A ball nut lifts the tool shaft of a robot, and this mount holds the nut's fixed ring above the open arm. The ring's 48 mm body points up; its 64 mm flange, 6 mm thick with six M4 screws on 56 mm, must seat from below, 10 mm above the arm's rim, with the screw heads under it. From the shaft's axis, the rim offers M4 threads 13 mm behind, 42 to each side, and 54 behind, 41 to each side; between these, 37 mm behind, pockets of the cover 19 mm wide reach in to 36 mm from the middle, and another drive's belt runs 61 mm behind, level with the web. On top come a circuit board (M3, 36 behind, 21 to each side) and a cap (four M3 on 59 mm, at 60° and 120° from the nose on both sides). Thrust peaks at 600 N either way, and the nut must be lined up with a second nut below at assembly. 1,500 yearly, dry.

The nut's axis lies ahead of all four screws, so the mount is a small cantilevered bridge. It is milled from 6061-T6; feet, flange seat and bore are cut in one set-up, which keeps the bore square to the feet.

The web is 8 mm thick on legs 10 mm high. A 70 mm channel between the legs clears the flange. Upward thrust presses the flange against the web. The front pair of foot screws then carries 600 × 54 / 41 = 790 N, or 395 N each, which is light for M4.

Notches 22 mm wide, cut in to 30 mm from the middle, pass the cover's pockets. Board and cap screw into threads through the web.

There are no dowels. The 4.5 mm foot holes let the plate float until the shaft has been run through both nuts, and then the screws are tightened.

The model, in build123d:

```python
"""Nut plate."""

import math
from collections import namedtuple
from build123d import *

OUTER_LENGTH = 275
LEAD_IN = 0.5
PLATE_WIDTH = 102
NUT_FEET = ((221, 41), (262, 42))
FLUTES = ((238, 45.5, 88, 14), (-17, 44, 110, 12))  # screw's x and y, the way it opens, width
NUT_BODY = 48
NUT_CIRCLE = 56
NUT_PLATE_LEG, NUT_PLATE_THICK, NUT_PLATE_RADIUS, NUT_PLATE_CHANNEL = 10, 8, 34, 70
NUT_PLATE_END, NUT_PLATE_NOTCH = 6, (22, 30, 7)  # beyond the feet's screws; round the cover's flutes: wide, from the middle, corner radius
CAP_CIRCLE = 59
BRAKE_BOARD_HOLES = ((8, -21), (8, 21))
BRAKE_BOARD_X = -44
UP = (Align.CENTER, Align.CENTER, Align.MIN)
COARSE = {2: 0.4, 3: 0.5, 4: 0.7, 5: 0.8, 6: 1.0, 8: 1.25, 10: 1.5}
CLEAR = {2: 2.2, 3: 3.4, 4: 4.5, 5: 5.5, 8: 9}
DRILL_POINT = 140


def polar(radius, angle, centre=(0, 0)):
    return centre[0] + radius * math.cos(math.radians(angle)), centre[1] + radius * math.sin(math.radians(angle))


def ring(circle, count, first=0, centre=(0, 0)):
    return [polar(circle / 2, first + 360 * k / count, centre) for k in range(count)]


def both(*spots):
    """The spots on either side of the X axis."""
    return [(x, side * y) for x, y in spots for side in (1, -1)]


def lean(height, draft):
    return height * math.tan(math.radians(draft))


def turned(*outline):
    """A body of revolution about Z, from radii and heights."""
    section = Face(Wire.make_polygon([(r, 0, z) for r, z in outline]))
    return Solid.revolve(section, 360, Axis.Z)


Holes = namedtuple("Holes", "name plane spots d depth through pitch sink edge", defaults=(True, 0, None, 0))


def underside(z):
    return Plane((0, 0, z), x_dir=(1, 0, 0), z_dir=(0, 0, -1))


def tapped(name, plane, spots, d, depth, through=False, pitch=None):
    return Holes(name, plane, spots, d, depth, through, pitch or COARSE[d])


def drilled_depth(holes):
    return holes.depth + 3 * holes.pitch


def drill(*patterns):
    """Cuts the patterns from the part that is being built."""
    for holes in patterns:
        r, core = holes.d / 2, (holes.d - holes.pitch) / 2
        mouth = [(holes.sink[0] / 2, 0), (holes.sink[0] / 2, -holes.sink[1]), (r, -holes.sink[1])] if holes.sink else [(r, 0)]
        if holes.edge:
            mouth[:1] = [(mouth[0][0] + holes.edge, 0), (mouth[0][0], -holes.edge)]
        deep = drilled_depth(holes)
        step = [(core, -holes.depth), (core, -deep)] if holes.pitch else []
        floor = [(0, -holes.depth)] if holes.through else [*step, (0, -deep - lean(core, 90 - DRILL_POINT / 2))]
        cutter = turned((0, 0), *mouth, (r, -holes.depth), *floor)
        add([holes.plane * Pos(*spot) * cutter for spot in holes.spots], mode=Mode.SUBTRACT)


NUT_PLATE_HIGH = NUT_PLATE_LEG + NUT_PLATE_THICK
NUT_PLATE_SPOTS = both(*[(x - OUTER_LENGTH, y) for x, y in NUT_FEET])
NUT_LEG_FRONT = NUT_PLATE_SPOTS[-1][0] + NUT_PLATE_END + 1  # the front legs are cut square, and don't run out along the nose
BOARD_POST_SPOTS = [(x + BRAKE_BOARD_X, y) for x, y in BRAKE_BOARD_HOLES]
CAP_SPOTS = both(polar(CAP_CIRCLE / 2, 60), polar(CAP_CIRCLE / 2, 120))
NUT_PLATE_HOLES = [
    Holes("feet", underside(0), NUT_PLATE_SPOTS, CLEAR[4], NUT_PLATE_HIGH),
    tapped("ball nut screws", underside(NUT_PLATE_LEG), ring(NUT_CIRCLE, 6, 30), 4, NUT_PLATE_THICK, True),
    tapped("board posts and stop cap", underside(NUT_PLATE_LEG), BOARD_POST_SPOTS + CAP_SPOTS, 3, NUT_PLATE_THICK, True),
]


def nut_plate_plan():
    (rear, _), _, (front, y), _ = NUT_PLATE_SPOTS
    wide, floor, corner = NUT_PLATE_NOTCH
    with BuildSketch(mode=Mode.PRIVATE) as plan:
        with Locations(((rear + front) / 2, 0)):
            RectangleRounded(front - rear + 2 * NUT_PLATE_END, 2 * y + 8.5, 4)
        Circle(NUT_PLATE_RADIUS)
        fillet(plan.vertices().filter_by(lambda v: abs(math.hypot(v.X, v.Y) - NUT_PLATE_RADIUS) < 0.01 and v.X < 0), 8)
        with Locations(*both((FLUTES[0][0] - OUTER_LENGTH, floor + wide))):
            RectangleRounded(wide, 2 * wide, corner, mode=Mode.SUBTRACT)
    return plan.face()


r, z = NUT_BODY / 2, NUT_PLATE_LEG
with BuildPart() as plate:
    extrude(nut_plate_plan(), NUT_PLATE_HIGH, dir=(0, 0, 1))
    Box(200, NUT_PLATE_CHANNEL, NUT_PLATE_LEG, align=UP, mode=Mode.SUBTRACT)
    with Locations((NUT_LEG_FRONT, 0, 0)):
        Box(NUT_BODY, PLATE_WIDTH, NUT_PLATE_LEG, align=(Align.MIN, Align.CENTER, Align.MIN), mode=Mode.SUBTRACT)
    add(turned((0, z), (r + LEAD_IN, z), (r, z + LEAD_IN), (r, NUT_PLATE_HIGH), (0, NUT_PLATE_HIGH)), mode=Mode.SUBTRACT)
    drill(*NUT_PLATE_HOLES)

result = plate.part
```
